- The back of a small loader's bucket is 1.5 mm stainless 304 sheet. Between its ribs and its ends it would flex; this part stops that.
- Datum: y from the bucket's middle; height down from the sheet's top edge.
- The sheet's rear face is flat for 73 mm below that edge.
- Inboard neighbour: a rib whose outer face is at y = 45.8.
- Outboard neighbour: a hydraulic cylinder, whose nearest face is at y = 93.5. It swings slightly and mustn't be touched.
- Free depth behind the sheet: 20 mm.
- Load: the machine can push with 168 N; assume that all of it lands on this panel.
- Soil and water get behind the bucket.
- Needed: 400 a year, two per machine.

A flat panel needs depth, not more thickness. I fold a strip of 1.5 mm stainless 304 once into a shallow roof and weld its two feet to the sheet, so that the two make a closed section.

It is 22 mm wide over the feet and about 8.7 mm high after the bend's radius. A 22 mm strip of the bare sheet has a second moment of 22 x 1.5³ / 12 = 6 mm⁴. With the roof on it, that is roughly 700 mm⁴.

The length is 46 mm. It starts against the rib at y = 45.8 and ends at 91.8, which leaves 1.7 mm to the cylinder. The sloping faces shed soil better than an upright flange would. But with an open outer end, the hollow under the roof, 19 mm wide and 7 mm high, would pack with wet soil. So a 1.5 mm plate of the same steel closes that end, set flush so that the 1.7 mm to the cylinder stays, and welded all round. The feet are welded along their whole length, or water would creep in under them. The roof's two slopes are alike, so the same piece, turned end for end, fits the other side of the bucket. At the inner end the rib stands only 6 mm off the sheet, which leaves a gap of about 1 mm under the ridge. A bead between rib and roof closes it; it is run last, so that the heated air can escape until then. Laser cutting and one brake bend need no special tool, and the same metal as the bucket avoids a mixed weld.

The model, in build123d:

```python
"""Blade stiffener, a bent angle with a plate in its outer end, at +y; turned end for end it fits the other side. z = 0 is the sheet's rear face; x runs down the sheet, from 46 mm below its top edge; y = 0 is the part's own middle, 68.8 mm from the bucket's."""

import math
from build123d import *

ARM_Y = 39.5
ARM_T = 6
CHEEK_T = 3
JAW_RIB_Y = 91.8


def outline(*corners):
    """A face through (u, v) corners; (u, v, r) is a rounded corner."""
    turns = []
    for a, b, c in zip(corners[-1:] + corners[:-1], corners, corners[1:] + corners[:1]):
        p = Vector(*b[:2])
        if len(b) == 2:
            turns.append((p, None, p))
            continue
        back, on = (Vector(*a[:2]) - p).normalized(), (Vector(*c[:2]) - p).normalized()
        half = math.acos(back.dot(on)) / 2
        leg = b[2] / math.tan(half)
        turns.append((p + back * leg, p + (back + on).normalized() * (b[2] / math.sin(half) - b[2]), p + on * leg))
    return joined(turns)


def joined(turns):
    edges = []
    for (first, middle, last), following in zip(turns, turns[1:] + turns[:1]):
        if middle is not None:
            edges.append(Edge.make_three_point_arc(first, middle, last))
        if (following[0] - last).length > 1e-6:
            edges.append(Edge.make_line(last, following[0]))
    return Face(Wire(edges))


def strip(path, t, r=None):
    """The section of sheet t thick that is bent along path, its left face, with the inside radius r."""
    r, ways = r or t, [(Vector(*b) - Vector(*a)).normalized() for a, b in zip(path, path[1:])]
    near, far = [], []
    for k, p in enumerate(path):
        a, b = ways[max(k - 1, 0)], ways[min(k, len(ways) - 1)]
        q = Vector(*p) + Vector(a.Y + b.Y, -a.X - b.X) * (t / (1 + a.dot(b)))
        turn = a.cross(b).Z
        near.append((*p, r + t * (turn < 0)) if turn else p)
        far.append((q.X, q.Y, r + t * (turn > 0)) if turn else (q.X, q.Y))
    return outline(*near, *far[::-1])


def pad(way, sketch, a, b, mode=Mode.ADD):
    """Extrudes from a to b along "x" (sketch in y, z), "y" (x, z), "z" (x, y) or a plane's normal."""
    plane = {"x": Plane.YZ, "y": Plane.XZ, "z": Plane.XY}[way] if isinstance(way, str) else way
    start = -max(a, b) if isinstance(way, str) and way == "y" else min(a, b)
    return extrude(plane.offset(start) * sketch, amount=abs(b - a), dir=plane.z_dir, mode=mode)


def trim(origin, normal):
    """Takes away all that lies beyond a plane."""
    split(bisect_by=Plane(origin, z_dir=normal), keep=Keep.BOTTOM)


STIFFENER_Y = (ARM_Y + ARM_T / 2 + 0.3 + CHEEK_T, JAW_RIB_Y)

half = (STIFFENER_Y[1] - STIFFENER_Y[0]) / 2
with BuildPart() as angle:
    pad("y", strip([(-11, 0.9), (0, 9.5), (11, 0.9)], 1.5), -half, half)
    trim((0, 0, 0), (0, 0, -1))
    pad("y", outline((-10, 0), (0, 8), (10, 0)), half - 1.5, half)  # end plate, keeps soil out of the hollow; drawn a little into the roof, to make one solid

result = angle.part
```
